- Needed: 2,000 a year, the middle casing of a water-cooled servo motor. It holds the stator and passes about 300 W from it into water tubes.
- Datum: front face, z rearward. End casings meet it at z 0 and z 62.
- Stator stack: 110.09 across, z 6 to 56, with a 4.2 mm notch at 285° for clocking.
- Front casing's spigot: 107.93 x 5.5. Rear casing's: 109.93 x 5.5. Each casing is clocked by a 4 mm dowel at (12, -58).
- Eight water tubes, 7 mm outside, at (±31, ±53) and (±53, ±31).
- Eight M5 tie screws pass at (±22, ±55.8) and (±55.8, ±22).
- Four M8 socket-head screws, heads 13 mm, and their key pass outside it on a 130 circle at 45°.
- Load: 25 N m from the stator, also with everything 50 K warm.

Heat has to cross from stack to tubes, and the section is the same from end to end. That calls for an aluminium extrusion, here 6063-T6.

- The outside is a cross with 7 mm radius grooves for the M8 screws. About 3.1 mm of wall remains there.
- The 110 mm bore is shrunk onto the stack, 0.09 mm tight. At 150 °C it grows by 0.33 mm and drops on freely.
- Warm, 0.028 mm of grip remains. Taking the thinnest wall all round, that is about 1 MPa, which holds some 140 N m by friction against 25. The dowel hole underneath only clocks the stack.
- The bore steps to 108 mm for the first 6 mm, which gives the stack a stop.
- The tube holes are 7.2 mm, for adhesive, and lie 2.8 mm from the stack. They are drilled from the solid for position.
- The tie holes are 5.3 mm, which leaves an M5 screw 0.15 mm a side. Extruded holes can stray by more than that, so these are drilled too, in the same setting as the tube holes.

CAD program (FreeCAD, mm):

```python
"""Stator housing."""

import math
import FreeCAD as App
import Part
from FreeCAD import Vector


def tan(degrees):
    return math.tan(math.radians(degrees))


def polar(radius, degrees):
    return radius * math.cos(math.radians(degrees)), radius * math.sin(math.radians(degrees))


def spot(origin, outward):
    """The mouth of a hole."""
    return App.Placement(Vector(*origin), App.Rotation(Vector(0, 0, 1), Vector(*outward)))


def eightfold(along, out):
    return [(sx * a, sy * b) for sx, sy in ((1, 1), (-1, 1), (-1, -1), (1, -1)) for a, b in ((out, along), (along, out))[::sx * sy]]


FORWARD = (0, 0, -1)
REARWARD = (0, 0, 1)
QUARTERS = (0, 90, 180, 270)
HALF = 63
BAND, BAND_EDGE, BAND_RECESS = 22, 62.6, 0.5
ARM_TIP, ARM_EDGE, ARM_ROOT, GROOVE_R, EDGE_R = 38.7, 61.2, 39.2, 7, 1.5
HOUSING_AT = 70
HOUSING_L = 62
SLOTS, SHEET, SHEETS, STACK_AT = 12, 0.5, 100, 76
STACK_L = SHEET * SHEETS
STATOR_R = 55
SLOT_ANGLE = 360 / SLOTS
TEETH = [90 + SLOT_ANGLE * (k + 0.5) for k in range(SLOTS)]
DOWEL_D = 4
DOWEL_MOUTH_R = 65.5
DOWEL = spot((*polar(DOWEL_MOUTH_R, TEETH[6]), STACK_AT + STACK_L / 2 - HOUSING_AT), (*polar(1, TEETH[6]), 0))  # in the housing's underside
PIPE_ALONG = 31
PIPE_OUT = 53
PIPES = eightfold(PIPE_ALONG, PIPE_OUT)
PIPE_D = 7
TIES = eightfold(22, 55.8)
TIE_HOLE_D = 5.3
GUIDE, GUIDE_L, GUIDE_PROUD = (12, -58), 16, 8  # a dowel clocks each shield 3 before the pipes enter it
FRONT_SPIGOT_R = 54
HOUSING_STEP, SEAM = STACK_AT - HOUSING_AT, 0.4
BORE_CHAMFER = 0.8
HOUSING_BORE = [
    (FRONT_SPIGOT_R + BORE_CHAMFER, 0),
    (FRONT_SPIGOT_R, BORE_CHAMFER),
    (FRONT_SPIGOT_R, HOUSING_STEP),
    (STATOR_R, HOUSING_STEP),
    (STATOR_R, HOUSING_L - BORE_CHAMFER),
    (STATOR_R + BORE_CHAMFER, HOUSING_L),
]
PIPE_HOLE_D = PIPE_D + 0.2


def outline(points):
    """A closed outline; a point's third item is the radius of its corner."""
    corners = [Vector(p[0], p[1], 0) for p in points]
    bends = []
    for i, (corner, point) in enumerate(zip(corners, points)):
        if len(point) == 3:
            radius = point[2]
            back = (corners[i - 1] - corner).normalize()
            ahead = (corners[(i + 1) % len(corners)] - corner).normalize()
            half_angle = back.getAngle(ahead) / 2
            reach = radius / math.tan(half_angle)
            middle = corner + (back + ahead).normalize() * (radius / math.sin(half_angle) - radius)
            bends.append((corner + back * reach, middle, corner + ahead * reach))
        else:
            bends.append((corner,))
    edges = []
    for bend, following in zip(bends, bends[1:] + bends[:1]):
        if len(bend) == 3:
            edges.append(Part.Arc(*bend).toShape())
        edges.append(Part.LineSegment(bend[-1], following[0]).toShape())
    return Part.Face(Part.Wire(edges))


def turned(points):
    """A round shape from its (radius, z) outline."""
    section = Part.makePolygon([Vector(r, 0, z) for r, z in [*points, points[0]]])
    return Part.Face(section).revolve(Vector(0, 0, 0), Vector(0, 0, 1), 360)


def symmetric(half):
    return [*half, *[(-p[0], *p[1:]) for p in reversed(half) if p[0]]]


def drilled(d, depth, mouth=0.3, point=140, approach=0.5):
    """The room that a drill and its countersink clear, from Z = 0 down."""
    r = d / 2
    top = [(r + mouth, approach), (r + mouth, 0), (r, -mouth)] if mouth else [(r, approach)]
    return turned([(0, approach), *top, (r, -depth), (0, -depth - r / tan(point / 2))])


def cross_points():
    """Four crowned arms with a tool groove between each two; the side arms have a sunken band."""
    points = []
    for angle in QUARTERS:
        band = (BAND - BAND_RECESS, BAND_EDGE - BAND_RECESS) if angle % 180 else (0, HALF)
        arm = [(ARM_ROOT, ARM_ROOT, GROOVE_R), *symmetric([(ARM_TIP, ARM_EDGE, EDGE_R), (BAND, BAND_EDGE), band])]
        c, s = (round(v) for v in polar(1, angle))
        points += [(x * c - y * s, x * s + y * c, *corner) for x, y, *corner in arm]
    return points


housing = outline(cross_points()).extrude(Vector(0, 0, HOUSING_L))
end_edges = [e for e in housing.Edges if min(abs(e.CenterOfMass.z), abs(e.CenterOfMass.z - HOUSING_L)) < 0.001]
housing = housing.makeChamfer(SEAM, end_edges)

bore = turned([(0, -1), (HOUSING_BORE[0][0], -1), *HOUSING_BORE, (HOUSING_BORE[-1][0], HOUSING_L + 1), (0, HOUSING_L + 1)])
housing = housing.cut(bore)

cutters = [Part.makeCylinder(TIE_HOLE_D / 2, HOUSING_L + 2, Vector(x, y, -1)) for x, y in TIES]
cutters += [Part.makeCylinder(PIPE_HOLE_D / 2, HOUSING_L + 2, Vector(x, y, -1)) for x, y in PIPES]

dowel_hole = drilled(DOWEL_D + 0.05, 13, mouth=0, point=118)
cutters.append(dowel_hole.transformed(DOWEL.toMatrix()))

guide_seat = drilled(DOWEL_D, GUIDE_L - GUIDE_PROUD + 0.7)
for place in (spot((*GUIDE, 0), FORWARD), spot((*GUIDE, HOUSING_L), REARWARD)):
    cutters.append(guide_seat.transformed(place.toMatrix()))

housing = housing.cut(cutters)

result = housing
Part.show(result)
```
